Sealed lower case of a robotic mower; it carries everything else. Datum: rear axle's middle, x forward, y left, z from the lawn, mm.
- Lid: rim z 134; its 3.5 wall squeezes a 3.5 cord to 2.3. Plan (-99,±115), (85,-115), (150,-152), (262,-152), (386,±58), (290,138), (150,138), (100,115). Eleven 3.9 screws from below.
- Wheel drives: axis z 102.5, seats y ±124, gasket 1.2, motor 36, adapter 44, screws 52×34; 4.5 N m each.
- Cutter (204,-86): cup 62, two 4 mm keys, slides 30; a bellows round it seals against the well's roof, z 106, held by a retainer with three screws on 105 circle, z 85.
- Castor sleeve 13.5 at (345,0); 100 N. A rubber cap, bore 18, closes its tower inside the case and reaches down to z 102.5.
- Battery 45×115 from below, (-54,0), top z 132; its hatch has four M4 screws, (-68/-40,±70), z 77. Terminal block over the bay: screws (-54,±27), z 143; its three blades reach down through the roof.
- Gear tray z 140: (254,-122), (254,-48), (152,-44), (150,-116).
- Boards: 140×120 at (98,34), z 96; 24×134 at (345,0), z 128.
- Underbody screws, z 79: (190,122), (270,122), (339,76), (334,-77).
- Vent, USB: 12 mm holes (225,70), (185,90).
- Splashed; 30,000 yearly.

The case must stay flat at its rim, keep water out and hold several axes in place, so one moulding carries them all. I choose PP-GF30: it is stiff, cheap and hardly swells in the wet. The mould parts at the rim, and one slide on each side forms a wheel drive's seat.

The walls are 3.5 mm thick with 1.5° of draft, or 1° in the battery bay and the cutter's well. A groove 5 mm deep takes the cord and the lid's wall. Each rim screw has its own ear outside the seal, with two gussets under it so the cord cannot bend it. Bosses at the drives stand 1.2 mm proud and set the gasket's squeeze, however hard the screws are driven.

The battery bay and the cutter's well are drawn up from the floor as part of the same skin, so they add no seam. The tall posts for tray and front board are cored from below to avoid thick sections. Ribs 2.5 mm thick stiffen the floor, and three webs brace the castor's tower against knocks.

The part in CadQuery (millimetres):

```python
"""Tub."""

import math
import cadquery as cq

WALL, THIN, DRAFT = 3.5, 2.5, 1.5
INSIDE, OUTSIDE = -1, 1  # corners. Between walls, the inside ones are rounded with half the wall
AXLE_Z = 102.5  # also the wheels' radius over their spikes
CUT_X, CUT_Y = 204, -86
LID_PLAN = [(-99, -115, 58), (85, -115, 20), (150, -152, 25), (262, -152, 30), (386, -58, 30), (386, 58, 30), (290, 138, 40), (150, 138, 25), (100, 115, 20), (-99, 115, 58)]
RIM_Z = 134
CASE, SMALL = (3.9, 3.1, 4.4, 8.5), (2.9, 2.3, 3.3, 6.5)
FLOOR_Z = 79
GROOVE_Z = 129
EAR_OUT = 8.5
EAR_WIDE = 14
GUSSET_Z = 112
EAR_EDGES = [(0, 0.82, False), (1, 0.6, True), (3, 0.2, True), (3, 0.52, True), (4, 0.5, False), (5, 0.62, True), (6, 0.2, True), (6, 0.82, True), (8, 0.24, False)]  # side of the plan, share along it, whether the mower's outer shell is screwed to the lid above it
BAY = (-78, -30, -59, 59)
BAY_TOP = 132
BAY_X = (BAY[0] + BAY[1]) / 2
HATCH_SCREWS = [(BAY_X + x, y) for x in (-14, 14) for y in (-70, 70)]
HATCH_INSERT, HATCH_BOSS = (5, 8), 10
GASKET_GAP = 1.2
FOAM_GAP = 2
HATCH_Z = FLOOR_Z - FOAM_GAP
TERMINAL_SCREWS, TERMINAL_Z = [(BAY_X, -27), (BAY_X, 27)], 143
VENT_AT, USB_AT, PLUG_HOLE, SPRUE_AT = (225, 70), (185, 90), 12, (160, 10)
FLOOR_RIBS = [*[((x, -22), (x, 132.5)) for x in (170, 210, 250)], *[((170, y), (305, y)) for y in (-22, 20, 55, 105)], ((305, -112), (305, 117)), ((272, -22), (272, -137)),
              *[((x, -109.5), (x, 109.5)) for x in (26, 60, 105)], *[((26, y), (x, y)) for x, y in ((157, -75), (170, -32), (170, 60))], ((-28, -25), (26, -25)), ((-28, 25), (26, 25))]
CLEATS_X, CLEATS_Y, CLEATS_Z, FRONT_LEAD_D = (210, 250), 112, 95, 4  # forks that the front board's lead is pressed into
WALL_RIBS = {0: (0.75, 0.88), 1: (0.5,), 2: (0.2, 0.76), 3: (0.3, 0.55, 0.78), 5: (0.25, 0.5), 6: (0.25, 0.5, 0.75), 7: (0.5,), 8: (0.12, 0.26), 9: (0.3, 0.5, 0.7)}  # side of the plan: shares along it
UNDERBODY_SCREWS = [(190, 122), (270, 122), (339, 76), (334, -77)]
WELL_R, WELL_Z, RETAINER_SEAT, RETAINER_PCD = 48, 106, 85, 105
SEAT_Y, SEAT_BORE, FLANGE, FLANGE_SCREWS = 124, 38, (67, 52), (52, 34)
ADAPTER_D = 44
CUP_R = 31
KEY_WIDE = 4
KEY_R = 34.3
TRAY_Z = 140
TRAY_POSTS = [(254, -122), (254, -48), (152, -44), (150, -116)]
CASTOR_X = 345
TOWER_D = 19.8
TOWER_TOP = 108.5
SLEEVE_D = 13.5
MAIN_AT = (98, 34, 96)
MAIN_HOLES = [(x, y) for x in (-65, 65) for y in (-55, 0, 55)]
FRONT_AT = (CASTOR_X, 0, 128)
FRONT_HOLES = [(0, -46), (0, 46)]


def tan(degrees):
    return math.tan(math.radians(degrees))


def polar(r, degrees, x=0, y=0):
    return x + r * math.cos(math.radians(degrees)), y + r * math.sin(math.radians(degrees))


def oblong(x0, x1, y0, y1, r=0):
    return [(x0, y0, r), (x1, y0, r), (x1, y1, r), (x0, y1, r)]


def outline(corners, z=0, inset=0):
    """A closed wire through corners (x, y, radius), listed anticlockwise, moved inward by inset."""
    points, turns = [cq.Vector(x, y, z) for x, y, _ in corners], []
    for k, b in enumerate(points):
        u, v = (b - points[k - 1]).normalized(), (points[(k + 1) % len(points)] - b).normalized()
        nu, nv, way = cq.Vector(-u.y, u.x, 0), cq.Vector(-v.y, v.x, 0), math.copysign(1, u.cross(v).z)
        b = b + (nu + nv) * (inset / (1 + nu.dot(nv)))
        r = max(corners[k][2] - way * inset, 0.4) if corners[k][2] else 0
        start = b - u * (r * math.tan(u.getAngle(v) / 2))
        centre = start + nu * (way * r)
        turns.append((start, centre - (nu + nv).normalized() * (way * r), centre - nv * (way * r)) if r else (b,))
    edges = []
    for turn, after in zip(turns, turns[1:] + turns[:1]):
        edges += [cq.Edge.makeThreePointArc(*turn)] if len(turn) > 1 else []
        edges.append(cq.Edge.makeLine(turn[-1], after[0]))
    return cq.Wire.assembleEdges(edges)


def slab(corners, z0, z1, inset=0, draft=DRAFT):
    """A prism that has the outline at z0 and narrows by its draft toward z1."""
    return cq.Solid.makeLoft([outline(corners, z0, inset), outline(corners, z1, inset + abs(z1 - z0) * tan(draft))], True)


def peg(d, z0, z1, draft=1.0, at=(0, 0)):
    """A round pin that is d across at z0 and narrows by its draft toward z1."""
    plane, high = cq.Plane(origin=(*at, z0), xDir=(1, 0, 0), normal=(0, 0, math.copysign(1, z1 - z0))), abs(z1 - z0)
    pin = cq.Solid.makeCone(d / 2, d / 2 - high * tan(draft), high) if draft else cq.Solid.makeCylinder(d / 2, high)
    return pin.moved(cq.Location(plane))


def brick(x0, x1, y0, y1, z0, z1):
    return cq.Solid.makeBox(abs(x1 - x0), abs(y1 - y0), abs(z1 - z0), cq.Vector(min(x0, x1), min(y0, y1), min(z0, z1)))


def heading(a, b):
    """The place at point a of the plan from which x points to b."""
    return cq.Location((*a, 0), (0, 0, 1), math.degrees(math.atan2(b[1] - a[1], b[0] - a[0])))


def rib(a, b, thick, z0, z1, draft=0.5):
    """A drafted web from point a to point b of the plan, with its root at z0."""
    return slab(oblong(0, math.dist(a, b), -thick / 2, thick / 2), z0, z1, draft=draft).moved(heading(a, b))


def boss(screw, at, root, face):
    return peg(screw[3], face, root, -0.7, at)


def pilot(screw, at, face, floor):
    return peg(screw[1] + 0.1, face + math.copysign(0.2, face - floor), floor, 0.5, at)


def passage(screw, at, z0, z1):
    return peg(screw[2], z0, z1, 0, at)


def group(solids):
    return cq.Workplane().newObject(solids)


def gap(face, point):
    return cq.Vertex.makeVertex(*point.toTuple()).distance(face)


def sharp(solid, way):
    """The edges along which two faces meet in a sharp INSIDE or OUTSIDE corner."""
    first, found = {}, []
    for face in solid.Faces():
        for edge in face.Edges():
            other = first.setdefault(edge.hashCode(), face)
            if other is face:
                continue
            middle, along = edge.positionAt(0.5), edge.tangentAt(0.5)
            normal = face.normalAt(middle).normalized()
            turn = normal.cross(other.normalAt(middle).normalized()).dot(along)
            if abs(turn) > 0.3:
                left = normal.cross(along) * 0.01
                if gap(face, middle + left) > gap(face, middle - left):  # the face lies to the right of the edge
                    turn = -turn
                found += [edge] if way * turn > 0 else []
    return found


def blended(shape, way, radius, where=lambda point: True):
    """The solid with its sharp corners of one kind rounded, where their middle lies so."""
    solid = shape.Solids()[0]
    return solid.fillet(radius, [edge for edge in sharp(solid, way) if where(edge.positionAt(0.5))]).Solids()[0]


def is_level(edge, z):
    return all(abs(edge.positionAt(t).z - z) < 0.001 for t in (0, 0.3, 1))


def level(solid, *heights):
    """The edges that lie level at these heights."""
    return [edge for edge in solid.Edges() for z in heights if is_level(edge, z)]


def feet(solid, z):
    """The sharp corners round the posts that stand free on a face at this height."""
    return [edge for edge in sharp(solid, INSIDE) if edge.IsClosed() and is_level(edge, z)]


def on_board(at, points):
    return [(at[0] + x, at[1] + y) for x, y, *_ in points]


def ears():
    """The screws round the sealed case: place, the point of the wall behind it, and whether the mower's outer shell is screwed to the lid there too."""
    found = []
    for k, share, tall in EAR_EDGES:
        a, b = cq.Vector(*LID_PLAN[k][:2], 0), cq.Vector(*LID_PLAN[k + 1][:2], 0)
        way = (b - a).normalized()
        wall, out = a + (b - a) * share, cq.Vector(way.y, -way.x, 0)
        found.append(((wall + out * EAR_OUT).toTuple()[:2], (wall - out * 1.5).toTuple()[:2], tall))
    x, y, r = LID_PLAN[-1]
    return found + [(polar(r + EAR_OUT, side * 130, x + r, side * (y - r)), polar(r - 1.5, side * 130, x + r, side * (y - r)), False) for side in (-1, 1)]


def gussets(at, wall):
    """Two webs under an ear of the tub, one on each side of the screw's head"""
    length, y = math.dist(at, wall), (EAR_WIDE - THIN) / 2 - 0.1
    sections = ((length + 1, THIN - 0.1, RIM_Z - WALL + 0.5), (-2.5, 2, GUSSET_Z))
    return [cq.Solid.makeLoft([outline(oblong(-4, reach, side * y - thick / 2, side * y + thick / 2), z) for reach, thick, z in sections], True).moved(heading(wall, at))
            for side in (-1, 1)]


def tub_towers():
    """Posts that stand high above the floor and are cored from below: x, y, top."""
    return [*[(*at, TRAY_Z) for at in TRAY_POSTS], *[(*at, FRONT_AT[2]) for at in on_board(FRONT_AT, FRONT_HOLES)]]


def retainer_screws(x=0, y=0):
    return [polar(RETAINER_PCD / 2, a, x, y) for a in (0, 120, 240)]


def tub_form(inset):
    outside = THIN + (RIM_Z - FLOOR_Z) * tan(DRAFT)
    hollows = [slab(oblong(*BAY, 5), FLOOR_Z - 1, BAY_TOP + inset, -inset, 1), peg(2 * (WELL_R + inset), FLOOR_Z - 1, WELL_Z + inset, 1, (CUT_X, CUT_Y)),
               *[peg(13 + 1.6 * inset, FLOOR_Z - 1, RETAINER_SEAT + 0.8 * inset, 2, at) for at in retainer_screws(CUT_X, CUT_Y)],
               *[peg(9 + 1.7 * inset, FLOOR_Z - 1, z - 15 + inset, DRAFT, (x, y)) for x, y, z in tub_towers()]]
    return slab(LID_PLAN, FLOOR_Z + inset, RIM_Z + 2 * inset, outside + inset, -DRAFT).cut(*hollows).Solids()[0]


def seat_plane(side):
    """The face on the tub's side that a wheel drive is screwed to; z points outward."""
    return cq.Plane(origin=(0, side * SEAT_Y, AXLE_Z), xDir=(1, 0, 0), normal=(0, side, 0))


def flange_screws():
    return [(x * FLANGE_SCREWS[0] / 2, y * FLANGE_SCREWS[1] / 2) for x in (-1, 1) for y in (-1, 1)]


def wall_ribs():
    """Upright ribs that stiffen the tub's wall under the seal."""
    found = []
    for k, shares in WALL_RIBS.items():
        a, b = cq.Vector(*LID_PLAN[k][:2], 0), cq.Vector(*LID_PLAN[(k + 1) % len(LID_PLAN)][:2], 0)
        way = (b - a).normalized()
        inward = cq.Vector(-way.y, way.x, 0)
        found += [[(a + (b - a) * share + inward * deep).toTuple()[:2] for deep in (5.5, 15)] for share in shares]
    return found


def tub_skin():
    form = tub_form(0)
    form = form.fillet(WALL / 2, level(form, BAY_TOP, WELL_Z)).Solids()[0]
    bottom = min(form.Faces(), key=lambda face: face.Center().z)
    form = form.fillet(1.5 * WALL, bottom.outerWire().Edges()).Solids()[0]
    rim = slab(LID_PLAN, RIM_Z, GROOVE_Z - THIN, -THIN).cut(slab(LID_PLAN, FLOOR_Z, RIM_Z + 1, THIN + 2, 0))
    return blended(form.fuse(rim).clean(), INSIDE, THIN / 2, lambda p: p.z > RETAINER_SEAT + 1)  # the retainer's seats stay flat to their rims


def tub_room():
    form, floor = tub_form(WALL), FLOOR_Z + WALL
    by_tower = lambda p: any(math.dist(p.toTuple(), (x, y, floor)) < 8 for x, y, _ in tub_towers())
    form = form.fillet(1.5 * WALL, level(form, BAY_TOP + WALL, WELL_Z + WALL))
    return blended(blended(form, OUTSIDE, WALL / 2, lambda p: p.z < RIM_Z and not by_tower(p)), OUTSIDE, 0.8, by_tower)


def cup_way(z0, z1, reach=KEY_R):
    """The hole that guides the motor cup and its two keys."""
    return peg(2 * CUP_R + 0.4, z0, z1, 0).fuse(brick(-KEY_WIDE / 2 - 0.2, KEY_WIDE / 2 + 0.2, -reach - 0.4, reach + 0.4, z0, z1)).clean()


floor, cutter, castor, deep = FLOOR_Z + WALL, (CUT_X, CUT_Y), (CASTOR_X, 0), -14
seats = [cq.Location(seat_plane(side)) for side in (-1, 1)]

tub = cq.Workplane(obj=tub_skin())
tub = tub.union(group([piece.moved(seat) for seat in seats for piece in (peg(FLANGE[1] - 1.4, 0, deep, -1), *[boss(CASE, at, deep, GASKET_GAP) for at in flange_screws()],
                                                                         *[rib(at, (at[0] * 0.76, at[1] * 0.76), THIN, deep, 0) for at in flange_screws()])]))
tub = tub.union(group([piece for at, wall, _ in ears() for piece in (peg(EAR_WIDE + 0.2, RIM_Z, RIM_Z - WALL, 1, at), rib(at, wall, EAR_WIDE, RIM_Z, RIM_Z - WALL), *gussets(at, wall))]))
tub = tub.cut(group([tub_room()]))
tub = tub.cut(group([passage(CASE, at, RIM_Z - WALL - 1, RIM_Z + 1) for at, _, _ in ears()]))
tub = tub.cut(group(slab(LID_PLAN, RIM_Z + 1, GROOVE_Z, -0.5, 1).cut(slab(LID_PLAN, RIM_Z + 2, GROOVE_Z - 1, WALL + 0.5, -1)).Solids()))  # groove for the seal cord
tub = tub.cut(group([piece.moved(seat) for seat in seats for piece in (blended(peg(ADAPTER_D + 1.4, 1, -11.5), OUTSIDE, WALL / 2, lambda p: p.z < 0), peg(SEAT_BORE, -11, -18, 0.5),
                                                                       *[pilot(CASE, at, GASKET_GAP, -11.5) for at in flange_screws()])]))
roots = [edge for edge in sharp(tub.val(), INSIDE) if abs(edge.positionAt(0.5).z - AXLE_Z) < 10 and FLANGE[1] / 2 - 2 < abs(edge.positionAt(0.5).x) < FLANGE[1] / 2]
tub = tub.newObject(roots).fillet(WALL / 2)  # the seats' roots

# guide of the motor cup
tub = tub.union(group([rib((CUT_X + x, CUT_Y + side * (CUP_R + 0.4)), (CUT_X + x, CUT_Y + side * (CUP_R + 9)), 2.6, WELL_Z + 2, WELL_Z + 12)
                       for side in (-1, 1) for x in (-KEY_WIDE / 2 - 1.5, KEY_WIDE / 2 + 1.5)]))
tub = tub.cut(group(cup_way(WELL_Z - 0.5, WELL_Z + WALL + 0.01).moved(cq.Location((*cutter, 0))).Solids()))

# castor tower
tub = tub.union(group([peg(TOWER_D, floor - 1, TOWER_TOP, 1, castor)]))
tub = tub.newObject(feet(tub.val(), floor)).fillet(WALL / 2)
tub = tub.union(group([rib(polar(8, a, *castor), polar(24, a, *castor), 2.2, floor - 1, TOWER_TOP - 8) for a in (0, 120, 240)]))
tub = tub.cut(group([peg(SLEEVE_D + 0.2, FLOOR_Z - 0.1, TOWER_TOP + 1, 0.5, castor)]))

# bosses
posts = [(CASE if z == TRAY_Z else SMALL, (x, y), z - 13, z) for x, y, z in tub_towers()]
posts += [(SMALL, at, floor - 1, MAIN_AT[2]) for at in on_board(MAIN_AT, MAIN_HOLES)] + [(SMALL, at, BAY_TOP + 1.5, TERMINAL_Z) for at in TERMINAL_SCREWS]
tub = tub.union(group([boss(*post) for post in posts] + [boss(CASE, at, floor - 1, FLOOR_Z + 14) for at in UNDERBODY_SCREWS] + [peg(12, FLOOR_Z + 0.5, AXLE_Z - FLANGE[1] / 2, 30, SPRUE_AT)]))
tub = tub.newObject(feet(tub.val(), floor)).fillet(1)
tub = tub.cut(group([pilot(screw, at, face, root + 1) for screw, at, root, face in posts] + [pilot(CASE, at, FLOOR_Z, FLOOR_Z + 11) for at in UNDERBODY_SCREWS]))
tub = tub.union(group([*[boss(SMALL, at, RETAINER_SEAT + 1, RETAINER_SEAT + 10) for at in retainer_screws(*cutter)],
                       *[peg(HATCH_BOSS, FLOOR_Z + 1, z, 1, at) for at in HATCH_SCREWS for z in (HATCH_Z, HATCH_Z + 12.5)]]))
tub = tub.cut(group([*[pilot(SMALL, at, RETAINER_SEAT, RETAINER_SEAT + 7.5) for at in retainer_screws(*cutter)],
                     *[peg(HATCH_INSERT[0], HATCH_Z, HATCH_Z + HATCH_INSERT[1] + 1.5, 0, at) for at in HATCH_SCREWS]]))
tub = tub.cut(group([peg(9, floor + 0.5, floor - 2.5, 30, SPRUE_AT)]))

# floor ribs
tub = tub.union(group([rib(a, b, THIN, floor - 1, floor + 8) for a, b in FLOOR_RIBS] + [rib(a, b, THIN + 0.4, floor - 1, GROOVE_Z - 4) for a, b in wall_ribs()]))
tub = tub.union(group([rib((x, CLEATS_Y - 6), (x, CLEATS_Y + 6), THIN + 0.4, floor - 1, CLEATS_Z + 6) for x in CLEATS_X]))
tub = tub.cut(group([slab(oblong(x - 3, x + 3, CLEATS_Y - FRONT_LEAD_D / 2, CLEATS_Y + FRONT_LEAD_D / 2), CLEATS_Z - FRONT_LEAD_D / 2, CLEATS_Z + 7, 0.1, -0.5) for x in CLEATS_X]))
tub = tub.cut(group([slab(oblong(BAY_X - 6, BAY_X + 6, -16, 16, 2), BAY_TOP - 1, BAY_TOP + 4, draft=0), *[peg(PLUG_HOLE, FLOOR_Z - 1, floor + 1, 0, at) for at in (VENT_AT, USB_AT)]]))

result = tub
```
